- The frame of a robot hand; the same piece must serve left and right. 100 a year.
- Datum: wrist's tool face z = 0, z toward the fingers, x toward the back of the hand, y across.
- Wrist: ISO 9409-1-50-4-M6, recess Ø31.5; 6 mm pin at y +25 on the left hand, −25 on the right.
- Four fingers, 18 wide at 23.5 pitch, seat on the plane x = 37. Each has two M2.5 screws from the palm side at ±5, z 71.
- Thumb unit, same plane: M3 clearance at z 24, y 0 and −19 (left) or +19 (right).
- Covers on both sides are screwed together through y ±41, z 15 and 58; the screw at z 58 on the thumb's side (y +41 left, −41 right) holds the thumb unit instead of the palm-side cover.
- Leads: 9 mm bushes at y 0, z 15 and behind each finger at z 79.5; thumb leads at y 0, z 48. The arm's cable comes through the wrist's centre.
- Load: 294 N along x at z 100.

The load stands 100 mm off the wrist and presses square on the plate that carries the fingers. An angle milled from one block of 6061 takes it without a bolted corner.

The plate is 96 mm wide, enough for four fingers (3 × 23.5 + 18 = 88.5 mm), and 5 mm thick. By section it is weakest at z 15, where two screw holes and the cable bush leave 80 mm: 294 × 85 / (80 × 5² / 6) = 75 MPa, under a third of the yield.

The inside corner at z 10 has a 1 mm radius, because a load on the palm pulls it open. It carries 294 × 90 / (96 × 5² / 6) = 66 MPa, which a cutter's 0.2 mm edge would raise about 2.6 times, to 170 MPa at every lift. The radius keeps that down to about 100 MPa. The palm-side cover ends 0.3 mm from the flange and would ride up on the radius, so its designer is asked for a 1 mm chamfer on its edge there.

The flange is 10 mm thick. It sinks the M6 heads flush and leaves 4 mm under them. Its outline widens from Ø70 at the wrist to the plate's full width, so the load spreads before it turns the corner. A 3 mm spigot centres it, with a 22 mm hole for the cable.

Pin holes on both sides and a third thumb hole let one piece serve either hand.

The part in build123d (millimetres):

```python
"""Palm."""

import math
from functools import cache
from build123d import *

CLEAR = {2: 2.4, 2.5: 2.9, 3: 3.4, 4: 4.5, 5: 5.5, 6: 6.6, 8: 9, 10: 11}
COUNTERBORE = {2: 4.5, 2.5: 5.5, 3: 6.5, 4: 8, 5: 10, 6: 11, 8: 14, 10: 18}
TOOL_PCD = 50
TOOL_PILOT = 31.5
TOOL_DOWEL = 6
SENSOR_D = 70
PALM_X, PALM_T, PALM_HALF, PALM_L, PALM_ROOT = 37, 5, 48, 112, 10
PALM_COVE = 1  # the radius in the corner between flange and plate
FINGER_PITCH = 23.5
KNUCKLE_S = 122
FINGER_SCREWS = [(-51, -5), (-51, 5)]
BUSH_D = 9
SWIVEL_S = 24
HAND_SCREWS = [(15, -41), (15, 41), (58, -41), (58, 41)]
ADD = Mode.ADD
CUT = Mode.SUBTRACT
ALONG_X = Plane.YZ  # sketch in y, z; depth in x


def polar(r, angle):
    return r * math.cos(math.radians(angle)), r * math.sin(math.radians(angle))


def ring_of(pcd, count, start=0.0):
    return [polar(pcd / 2, start + 360 * k / count) for k in range(count)]


def both(v):
    return -v, v


def outline(corners):
    """A closed wire through corners (u, v), (u, v, radius) or (u, v, -chamfer)."""
    points, ends = [Vector(c[0], c[1]) for c in corners], []
    for k, (c, p) in enumerate(zip(corners, points)):
        a, b = (points[k - 1] - p).normalized(), (points[(k + 1) % len(points)] - p).normalized()
        r, half = c[2] if len(c) > 2 else 0, math.radians(a.get_angle(b)) / 2
        back = r / math.tan(half) if r > 0 else -r
        ends.append((p + a * back, p + (a + b).normalized() * (r / math.sin(half) - r) if r > 0 else None, p + b * back))
    edges = []
    for (start, middle, end), following in zip(ends, ends[1:] + ends[:1]):
        if middle is not None:
            edges.append(Edge.make_three_point_arc(start, middle, end))
        elif (end - start).length > 1e-6:
            edges.append(Edge.make_line(start, end))
        if (following[0] - end).length > 1e-6:
            edges.append(Edge.make_line(end, following[0]))
    return Wire(edges)


def lathe(profile, plane=Plane.XY):
    """A body turned about the plane's normal from corners (radius, z)."""
    return plane * Solid.revolve(Plane.XZ * Face(outline(profile)), 360, Axis.Z)


def pad(corners, a, b, plane=Plane.XY, mode=ADD):
    """Feature: an outline extruded from a to b."""
    with BuildSketch(plane.offset(a)) as sketch:
        add(Face(outline(corners)))
    extrude(sketch.sketch, b - a, dir=plane.z_dir, mode=mode)


def boss(d, a, b, at=((0, 0),), plane=Plane.XY, mode=ADD):
    """Feature: round bosses from a to b."""
    with BuildSketch(plane.offset(a)) as sketch:
        with Locations(*at):
            Circle(d / 2)
    extrude(sketch.sketch, b - a, dir=plane.z_dir, mode=mode)


def holes(d, a, b, at=((0, 0),), plane=Plane.XY):
    boss(d, a, b, at, plane, CUT)


def turned(profile, at=((0, 0),), plane=Plane.XY, mode=ADD):
    """Feature: a profile (radius, z) revolved about each place."""
    shape = lathe(profile)
    add([plane * Pos(*p) * shape for p in at], mode=mode)


def counterbored(m, a, floor, b, at, plane=Plane.XY):
    """Feature: clearance holes from a to b, with room for a cap screw's head down to floor."""
    turned([(0, a), (COUNTERBORE[m] / 2, a), (COUNTERBORE[m] / 2, floor), (CLEAR[m] / 2, floor), (CLEAR[m] / 2, b), (0, b)], at, plane, CUT)


def teardrop(r, reach, half):
    """Corners of an outline round the origin at radius r that runs out to (reach, +-half)."""
    lean = math.asin(r / math.hypot(reach, half)) - math.atan2(half, reach)
    back = half + (reach + r) * math.tan(lean)
    return [(reach, -half), (reach, half), (-r, back, r - 1e-9), (-r, -back, r - 1e-9)]


def tool_holes():
    return ring_of(TOOL_PCD, 4, 45)


def finger_places():
    return [(k - 1.5) * FINGER_PITCH for k in range(4)]


def finger_screws():
    """On the palm, as (y, z)."""
    return [(y + v, KNUCKLE_S + u) for y in finger_places() for u, v in FINGER_SCREWS]


def bush_holes():
    """Where the arm's cable and the fingers' leads pass the palm, as (y, z)."""
    return [(0, PALM_ROOT + 5), *((y, KNUCKLE_S - 42.5) for y in finger_places())]


THUMB_SCREWS = [(-19, SWIVEL_S), (0, SWIVEL_S)]  # for the left hand, as (y, z); the palm has them for both


@cache
def make_palm():
    back = PALM_X + PALM_T
    with BuildPart() as palm:
        pad([(back, -PALM_HALF), (back, PALM_HALF), *teardrop(SENSOR_D / 2, PALM_X, PALM_HALF)[1:], (PALM_X, -PALM_HALF)], 0, PALM_ROOT + PALM_COVE)
        pad([(-PALM_HALF, 0), (PALM_HALF, 0), (PALM_HALF, PALM_L, 4), (-PALM_HALF, PALM_L, 4)], PALM_X, back, ALONG_X)
        pad([(-PALM_L, PALM_ROOT), (PALM_X, PALM_ROOT, PALM_COVE), (PALM_X, PALM_L), (-PALM_L, PALM_L)], *both(PALM_L), Plane.XZ, CUT)  # down to the flange's face, but for the cove
        turned([(0, 0), (TOOL_PILOT / 2 - 0.02, 0), (TOOL_PILOT / 2 - 0.02, -2.5), (TOOL_PILOT / 2 - 0.52, -3), (0, -3)])
        holes(22, -3, PALM_ROOT)
        counterbored(6, PALM_ROOT, 4, 0, tool_holes())
        holes(TOOL_DOWEL, 0, PALM_ROOT, [(0, s * TOOL_PCD / 2) for s in both(1)])
        holes(2.5, PALM_X, back, finger_screws(), ALONG_X)
        holes(CLEAR[3], PALM_X, back, [(y, s) for s, y in HAND_SCREWS] + [*THUMB_SCREWS, (-THUMB_SCREWS[0][0], SWIVEL_S)], ALONG_X)
        holes(14, PALM_X, back, [(0, 48)], ALONG_X)
        holes(BUSH_D, PALM_X - PALM_COVE, back, bush_holes(), ALONG_X)  # the lowest one cuts into the cove
    return palm.part


result = make_palm()
```
